The glass code disc of a servo motor's optical encoder needs a hub that centres it on the shaft. Sizes run rearward from the shaft's last shoulder, z = 0.

- Shaft stub: 10 mm at the shoulder, tapering 1:10, ending at z = 9, with an M4 thread in its end.
- A 2.5 mm dowel at radius 7.5 stands 2.5 out of the shoulder and sets the angle.
- A fixed bracket leaves a hole of 21.7 mm from z = 0 to 3.
- Code disc: 41 outside, 12.3 bore, 1 thick, front face at z = 12; its track is centred under a microscope before bonding.
- Ring magnet behind it: 12.1 bore, 1.5 long. Nearby sensors read its field, and a brake sends stray flux along the shaft.
- 5000 rpm, about 105 °C, 6,000 a year.

Stray flux decides the material: a carbon steel hub would lead it to the sensors and short the ring magnet. Stainless 303 is non-magnetic and turns well.

The bore repeats the stub's 1:10 taper, so the hub seats without play. No flat face may stop it earlier: the front face stays 0.5 off the shoulder, and the bore's floor 0.5 off the stub's end. One M4 screw through a 4.5 mm hole in that floor draws it on. It is of non-magnetic stainless 316, as a carbon steel screw would lead the stray flux through the magnet's middle.

A slot 2.55 wide takes the dowel. It is open to the outside, so it sets only the angle and leaves centring to the taper. The body is 19 mm across and clears the bracket by 1.3 mm.

Behind it, a 25 mm flange, 2 thick, supports the disc. The 12 mm boss leaves the disc 0.15 mm all round for centring, and ends level with the magnet at z = 14.5.

The part in OpenSCAD (millimetres):

```openscad
// Disc hub. The shaft's shoulder is at z = -165 here and rearward is -z, so the brief's z = 12 is z = -177.

$fn = 96;
eps = 0.01;

M4_CLEARANCE_D = 4.5;
DOWEL_D = 2.5;
DOWEL_PROUD = 2.5;
DOWEL_PLAY = 0.05;
STUB_D = 10;
STUB_Z = -165;
STUB_END = -174;
STUB_TAPER = 1 / 10;
HUB_SLOT_R = 7.4;
HUB_SLOT_L = 4;  // between the centres of its ends
DISC_HUB_D = 19;
DISC_FLANGE_D = 25;
DISC_BOSS_D = 12;
DISC_HUB_Z = STUB_Z - 0.5;
DISC_SEAT_Z = -177;
DISC_HUB_END = -179.5;
DISC_FLANGE_T = 2;
DISC_HUB_FLOOR = STUB_END - 0.5;
DISC_HUB_EDGE = 0.3;

boss = DISC_BOSS_D / 2;
hole = M4_CLEARANCE_D / 2;
edge = DISC_HUB_EDGE;
back = DISC_SEAT_Z + DISC_FLANGE_T;

// The point (radius, z) on the stub's taper.
function on_taper(z) = [STUB_D / 2 - (STUB_Z - z) * STUB_TAPER / 2, z];

module hub_body() {
    rotate_extrude()
        polygon([
            [on_taper(DISC_HUB_Z)[0] + edge, DISC_HUB_Z],
            [DISC_HUB_D / 2, DISC_HUB_Z],
            [DISC_HUB_D / 2, back],
            [DISC_FLANGE_D / 2, back],
            [DISC_FLANGE_D / 2, DISC_SEAT_Z],
            [boss, DISC_SEAT_Z],
            [boss, DISC_HUB_END + edge],
            [boss - edge, DISC_HUB_END],
            [hole, DISC_HUB_END],
            [hole, DISC_HUB_FLOOR],
            on_taper(DISC_HUB_FLOOR),
            on_taper(DISC_HUB_Z - edge)
        ]);
}

module dowel_slot() {
    translate([HUB_SLOT_R, 0, DISC_HUB_Z - DOWEL_PROUD])
        hull()
            for (x = [0, HUB_SLOT_L])
                translate([x, 0, 0])
                    cylinder(h = DOWEL_PROUD + eps, d = DOWEL_D + DOWEL_PLAY);
}

difference() {
    hub_body();
    dowel_slot();
}
```
